Each of two joints in a light robot arm turns inside a fork. One design serves both. The joint's axis is x, with x = 0 midway between the fork's sides; z points to the fork's closed end.

- At x = 25 a servo wheel, 22 mm across, meets one side. It has a 7.98 mm pilot, 1 mm high, and four M2 threads on a 16.7 mm circle.
- The other side, its inner face at x = -25, takes a ball bearing of 8 mm outside diameter, inserted from outside up to its 9.2 mm flange. Both must be in line.
- The closed end's outer face is at z = 30. On one fork it meets a flat adapter with four M2 screws on 32 mm (x) by 17 mm. On the other it meets a hub with a 7.8 mm pilot and four M2 on 16.7 mm.
- What turns inside sweeps a radius of 23 mm. On the fork with the hub, a servo's lead turns too, at x = -15, and sweeps 25.2 mm.
- Peak torque 1.05 N m. Dry. 200 a year.

Sheet aluminium, cut by laser and bent twice, gives a light fork at this number. Alloy 5052-H32 takes a tight bend: 1.2 mm sheet with a 1.2 mm inner radius.

The torque enters at the wheel's side and twists the closed end on its way to the screws: 1,050/(25.4 x 1.2²/3) = 86 MPa of shear at a width of 25.4 mm, against a shear yield of about 110. The 32 mm pattern lies only 9 mm from the side, which keeps the twist small.

Bending would spoil the line of the two bores, so both are reamed together afterwards, to 8.03 mm. That size fits pilot and bearing alike, so either side can take either. A 0.3 mm countersink outside leads the bearing in. Both sides also carry the four 2.3 mm holes for the wheel.

The closed end has both screw patterns and an 8 mm bore, which makes one piece serve both joints. Its inner face is 28.8 mm from the axis, 5.8 mm clear of what turns and 3.6 mm clear of the lead. The sides end in half circles round the axis.

The model, in CadQuery:

```python
"""C bracket. The joint's axis is x; the outside of the web lies at z = L0."""

import cadquery as cq

M2_HOLE = 2.3
L0 = 30
ROOT_PITCH = (32, 17)  # the adapter's four screws hold the web near the legs, which keeps its twist small
SHEET, BEND_R = 1.2, 1.2
PATTERN_BORE, PATTERN_CIRCLE = 8, 16.7  # servo bracket hole pattern
PIVOT_SEAT, PIVOT_LEAD_IN = 8.03, 0.3  # the bearing slips into either leg of a C bracket up to its flange, with retaining compound
C_INSIDE, C_WIDTH = 50, 25.4

outside = C_INSIDE + 2 * SHEET
inside = cq.Workplane().box(C_INSIDE, C_WIDTH, 2 * (L0 - SHEET)).edges("|Y").fillet(BEND_R)
leg_profile = (
    cq.Workplane("YZ")
    .moveTo(-C_WIDTH / 2, L0)
    .lineTo(-C_WIDTH / 2, 0)
    .threePointArc((0, -C_WIDTH / 2), (C_WIDTH / 2, 0))
    .lineTo(C_WIDTH / 2, L0)
    .close()
    .polarArray(PATTERN_CIRCLE / 2, 0, 360, 4)
    .circle(M2_HOLE / 2)
    .extrude(outside / 2, both=True)
)
bracket = (
    cq.Workplane()
    .box(outside, C_WIDTH, 2 * L0)
    .edges("|Y")
    .fillet(BEND_R + SHEET)
    .cut(inside)
    .intersect(leg_profile)
)
bracket = (
    bracket.faces(">Z")
    .workplane(origin=(0, 0, 0))
    .circle(PATTERN_BORE / 2)
    .polarArray(PATTERN_CIRCLE / 2, 0, 360, 4)
    .circle(M2_HOLE / 2)
    .rarray(*ROOT_PITCH, 2, 2)
    .circle(M2_HOLE / 2)
    .cutBlind(-SHEET)
)
for leg in (">X", "<X"):
    bracket = (
        bracket.faces(leg)
        .workplane(origin=(0, 0, 0))
        .cskHole(PIVOT_SEAT, PIVOT_SEAT + 2 * PIVOT_LEAD_IN, 90, depth=SHEET)
    )

result = bracket
```
